- Job: in the hollow neck of a robot's wrist, hold one bearing's outer ring against its shoulder and guide a second bearing that must float.
- Datum: the exposed face of the first bearing, 72 mm outside. Distances run toward the neck's open end.
- Neck: 72.5 mm bore from 0 to 99, a 77 mm relief to 103, then an M76 x 1.5 thread to 121 mm. A neighbour closes the neck at 122 mm.
- Second bearing: 62 mm outside, from 70 to 82 mm. A wave washer, 53 x 61.5 mm and 3 mm thick as fitted, presses it toward the datum with 170 N.
- Passing through: a rotating flange 60 mm across, already in place when this part goes in, and a 35 mm shaft beyond the bearing.
- Load: up to 2.7 kN of gear thrust toward the open end, when both drives that pass through the neck peak together.
- Fitted and removed from the open end.
- Yearly need: 1500.

One long threaded sleeve does both jobs, and a land on its outside centres it, so the neck needs no second bearing seat, only a close bore. It is C45, turned from tube.

The outside is 71.96 mm but for the land, and presses squarely on the bearing's outer ring. The bore is 62.02 mm: the second bearing slides in it, and the 60 mm flange turns inside with 1 mm of air. That leaves a 5 mm wall of 1046 mm², on which 2.7 kN is less than 3 MPa. The wall follows from the neighbours, not from strength.

The thread alone would not centre the sleeve: the 71.96 mm outside has 0.27 mm of air all round in the neck, and a 6H/6g thread can let it sit 0.2 mm off the first bearing's axis, which would tilt the shaft and load both bearings. So the sleeve has a land of 72.5 g6 round the second bearing, from 66 to 86 mm, drawn at 72.48 mm and tapered off over 1 mm at both ends. Land, bore and thread are turned in one chucking. The neck's designer is asked for a bore of 72.5 H7 from 65 to 99 mm, since the land passes through all of it on its way in, cut in one setting with the first bearing's seat and the thread. Between sleeve and neck that leaves (0.030 + 0.029) / 2 = 0.03 mm at most.

At 85 mm the bore steps in to 53 mm and forms the wave washer's back. The sleeve's thread begins at 106 mm, 3 mm after the neck's, so the sleeve tightens on the bearing before the thread runs out. It ends at 121 mm, 1 mm short of the neighbour.

Four 5 mm holes, 7 mm deep in the end face, take a pin spanner. Nothing in the shape locks the thread, so it goes in with two drops of medium-strength threadlocker, on opposite sides; without them the sleeve could back off 1 mm, to the neighbour, and free the first bearing. A full coat could hold over 1000 N m, too much for a spanner with 5 mm pins to undo.

CAD program (FreeCAD, mm):

```python
"""Neck sleeve. Screwed into the neck with a pin spanner, it clamps the 3207 against its shoulder. The 6908 slides in its bore, against a wave washer.
A land centres it in the neck, and two drops of medium-strength threadlocker hold its thread.
z runs from the wrist's centre toward the neck's open end; the brief's datum, the 3207's exposed face, lies at z = 88."""

import math
import FreeCAD as App
import Part
from FreeCAD import Vector

Z = Vector(0, 0, 1)
PLAY = 0.04
SEAT = 0.01
LEAD = 0.5
SHIM = 1
BEARINGS = {"3207": (35, 72, 27), "6908": (40, 62, 12)}  # bore, outside, width


def evenly(count, first=0):
    return [first + k * 360 / count for k in range(count)]


BIG_BEVEL = dict(back=60)
NECK_SHOULDER = -BIG_BEVEL["back"] - SHIM
SPINDLE_BEARINGS = {"3207": -NECK_SHOULDER, "6908": 158}
SLEEVE_END = 209
WAVE_WASHER = (53, 61.5, 3)  # as fitted behind the 6908
SLEEVE_THREAD = (76, 1.5, SLEEVE_END, 194)
SLEEVE_LAND = (72.5, 154, 174)  # g6 in the neck's H7, round the 6908: diameter, and where it begins and ends
ORIGIN = Vector()


def outline(points):
    """A face from corners (radius, z) or (radius, z, -chamfer)."""
    places, found = [Vector(point[0], 0, point[1]) for point in points], []
    for k, point in enumerate(points):
        here = places[k]
        if len(point) > 2:
            back = (places[k - 1] - here).normalize()
            on = (places[(k + 1) % len(places)] - here).normalize()
            found += [here - back * point[2], here - on * point[2]]
        else:
            found.append(here)
    return Part.Face(Part.makePolygon(found + found[:1]))


def turned(profile):
    """A lathe's work about z, from corners (radius, z)."""
    return outline(profile).revolve(ORIGIN, Z, 360)


def spindle_seat(size):
    """Bore, outside and both faces of a bearing in the neck."""
    inner, outer, width = BEARINGS[size]
    return inner, outer, SPINDLE_BEARINGS[size], SPINDLE_BEARINGS[size] + width


(_, ring, _, start), (_, guide, _, back), (thread, _, end, neck) = spindle_seat("3207"), spindle_seat("6908"), SLEEVE_THREAD
inner, outer, lip, shoulder = guide / 2 + SEAT, (ring - PLAY) / 2, WAVE_WASHER[0] / 2, back + WAVE_WASHER[2]
land, low, high = SLEEVE_LAND[0] / 2 - SEAT, *SLEEVE_LAND[1:]  # the middle of g6
sleeve = turned([(inner, start, -1), (outer, start, -LEAD), (outer, low - 1), (land, low), (land, high), (outer, high + 1), (outer, neck), (thread / 2, neck, -1), (thread / 2, end, -1), (lip, end, -LEAD), (lip, shoulder), (inner, shoulder)])
for angle in evenly(4):
    turn = math.radians(angle)
    point = Vector(33 * math.cos(turn), 33 * math.sin(turn), end)
    sleeve = sleeve.cut(Part.makeCylinder(5 / 2, 7, point, -Z))

result = sleeve
Part.show(result)
```
